Under a transformer's core lie two feet, one near each end, running across the tank. They carry the 2,100 kg of core and coils, in the workshop and in the tank. In the tank they also hold the core's lower end sideways against transport shocks, up to 10 kN at one foot.

Datum: the middle of the foot's length. Two M12 bolts come down through the core's clamps at ±176 mm and must find their thread in the foot. A pin, 40 mm across, stands up from the tank's floor; it is at +230 for one foot and at -230 for the other, and tapers to 8 mm at its tip. The core is lowered blind and may be 20 mm off. Rubber blocks, 60 mm square, sit beneath at ±100.

The tank's mouth is 600 mm wide; keep 20 mm clear on each side. Everything is in hot oil. Yearly need: 600.

A flat bar does this: mild steel S235, 80 × 15 mm, sawn to 540 mm and drilled in a jig. That leaves 30 mm to each side of the mouth.

The pin is at opposite ends for the two feet, so I drill both ends alike, and one piece fits either place. The holes are 42 mm, which gives the 40 mm pin 1 mm all round. Underneath they are countersunk to 50 mm, so the pin's 8 mm tip is caught up to 21 mm off centre.

The bar keeps 19 mm of steel beside each hole and beyond it. Pushed sideways by 10 kN, the end bends over the 54 mm from pin to bolt: 10,000 × 54 / (15 × 80² / 6) = 34 MPa. The 15 mm thickness also holds the M12 threads, tapped at ±176 mm, so no nuts are needed underneath.

The model, in FreeCAD:

```python
"""Core foot."""

import FreeCAD as App
import Part
from FreeCAD import Vector

SIDES = (-1, 1)
FOOT_W = 80
FOOT_L = 540
FOOT_T = 15
FLOOR_PIN_Y = 230
FOOT_HOLE = 42
FOOT_SINK = 50
HANGER_Y = 176


def plate(length, width, thickness, holes=()):
    """A plate or flat bar on z = 0; holes are (x, y, diameter)."""
    p = Part.makeBox(length, width, thickness, Vector(-length / 2, -width / 2, 0))
    for x, y, d in holes:
        p = p.cut(Part.makeCylinder(d / 2, thickness, Vector(x, y, 0)))
    return p


p = plate(FOOT_W, FOOT_L, FOOT_T, [(0, j * HANGER_Y, 12) for j in SIDES])  # M12
sink_depth = (FOOT_SINK - FOOT_HOLE) / 2  # 90 degree countersink
for j in SIDES:  # the countersink leads the pin in
    place = Vector(0, j * FLOOR_PIN_Y, 0)
    p = p.cut(Part.makeCylinder(FOOT_HOLE / 2, FOOT_T, place))
    p = p.cut(Part.makeCone(FOOT_SINK / 2, FOOT_HOLE / 2, sink_depth, place))

result = p
Part.show(result)
```
